- Last piece of a long drive shaft in a robot's forearm; it drives the wheel that bends the wrist.
- Datum: the forearm's front face; plus is toward the wrist.
- Wheel: module 2, 62 teeth, 20° spur, from +22 to +36 mm, centres 82 mm apart.
- Two 6205 bearings (25 × 52 × 15) fill the wall from 0 to −30 mm. A 25 mm lip seal runs from −31 to −38 mm.
- The driving hub starts at −48 mm and goes back 58 mm. Its bore is 24.04 mm, with a keyway for an 8 × 7 key, 32 mm long.
- In front, everything must pass a 47 mm pocket.
- 8 N m steady, 19 N m peak, reversing, up to 5,400 rpm.
- Oil in front of the seal, dry behind. Thirty a year.

The centres give 20 teeth, with a root only 35 mm across. A separate gear on a keyed 24 mm shaft would keep about 2 mm of steel over its keyway. So the teeth are cut on the shaft itself.

It is one piece of 16MnCr5, 133 mm long: turned, keyway milled, hobbed, case-hardened and ground. At peak the teeth carry 19 / 0.020 = 950 N, around 105 MPa at the root.

From the back, the diameters only grow, so bearings and seal go on from there:
- 24.07 mm for 48 mm, a light press in the hub, with the key's slot
- 25.01 mm for 48 mm, under seal and bearings
- 30 mm, a shoulder for the front bearing
- teeth 16 mm long and 44 mm across the tips, 1 mm over the wheel at each end and 1.5 mm clear of the pocket

The gear overhangs the front bearing's middle by 36.5 mm. With the bearings 15 mm apart, that bearing sees about 3.5 kN at peak.

The part in CadQuery (millimetres):

```python
"""Bend pinion."""

import math
import cadquery as cq

SMALL_FIT = 0.03
BEARING_FIT = 0.01
EDGE = 0.5
BACKLASH = 0.1

MODULE, TEETH = 2, 20
TIP_D = MODULE * (TEETH + 2)
WHEEL_W, WHEEL_Z = 14, 22
TEETH_Z = (WHEEL_Z - 1, WHEEL_Z + WHEEL_W + 1)

KEY_W, KEY_LENGTH, KEY_SHAFT_DEPTH = 8, 32, 4  # DIN 6885 A
KEY_Z = -73
HUB_PLAY = 0.04
KEYED_D = 24 + HUB_PLAY
PINION_STUB = (-96, -48)
BEARING_D = 25
COLLAR_D = 30


def polar(r, angle):
    return (r * math.cos(math.radians(angle)), r * math.sin(math.radians(angle)))


def tooth_gap():
    """The space between two involute teeth, 20 degrees, on +x."""
    pitch_r = MODULE * TEETH / 2
    base_r = pitch_r * math.cos(math.radians(20))
    root_r, out_r = pitch_r - 1.25 * MODULE, pitch_r + 1.1 * MODULE
    low_r = max(base_r, root_r + 0.3 * MODULE)

    def involute(r):
        return math.sqrt((r / base_r) ** 2 - 1) - math.acos(base_r / r)

    def half(r):
        return math.degrees((math.pi * MODULE / 2 + BACKLASH) / (2 * pitch_r) - involute(pitch_r) + involute(r))

    floor = half(low_r) - math.degrees(0.2 * MODULE / root_r)
    return (
        cq.Workplane("XY", origin=(0, 0, TEETH_Z[0]))
        .moveTo(*polar(low_r, half(low_r)))
        .threePointArc(polar(pitch_r, half(pitch_r)), polar(out_r, half(out_r)))
        .lineTo(*polar(out_r, -half(out_r)))
        .threePointArc(polar(pitch_r, -half(pitch_r)), polar(low_r, -half(low_r)))
        .lineTo(*polar(root_r, -floor))
        .lineTo(*polar(root_r, floor))
        .close()
        .extrude(TEETH_Z[1] - TEETH_Z[0])
    )


# The turned blank, as (radius, height); a low step is a lead-in cone
stub_r = (KEYED_D + SMALL_FIT) / 2
bearing_r = (BEARING_D + BEARING_FIT) / 2
collar_r = COLLAR_D / 2
tip_r = TIP_D / 2
profile = [
    (0, PINION_STUB[0]),
    (stub_r - EDGE, PINION_STUB[0]),
    (stub_r, PINION_STUB[0] + EDGE),
    (stub_r, PINION_STUB[1]),
    (bearing_r, PINION_STUB[1] + 2 * (bearing_r - stub_r)),
    (bearing_r, 0),
    (collar_r - EDGE, 0),
    (collar_r, EDGE),
    (collar_r, TEETH_Z[0]),
    (tip_r - EDGE, TEETH_Z[0]),
    (tip_r, TEETH_Z[0] + EDGE),
    (tip_r, TEETH_Z[1] - EDGE),
    (tip_r - EDGE, TEETH_Z[1]),
    (0, TEETH_Z[1]),
]
pinion = cq.Workplane("XZ").polyline(profile).close().revolve(360, (0, 0, 0), (0, 1, 0))

# A tooth stands on +x
gap = tooth_gap()
for k in range(TEETH):
    pinion = pinion.cut(gap.rotate((0, 0, 0), (0, 0, 1), 360 * (k + 0.5) / TEETH))

# A round-ended key along the shaft, seen from +x
key_floor = KEYED_D / 2 - KEY_SHAFT_DEPTH
keyway = (
    cq.Workplane("YZ", origin=(key_floor, 0, KEY_Z))
    .slot2D(KEY_LENGTH, KEY_W, 90)
    .extrude(KEYED_D - key_floor)
)

result = pinion.cut(keyway)
```
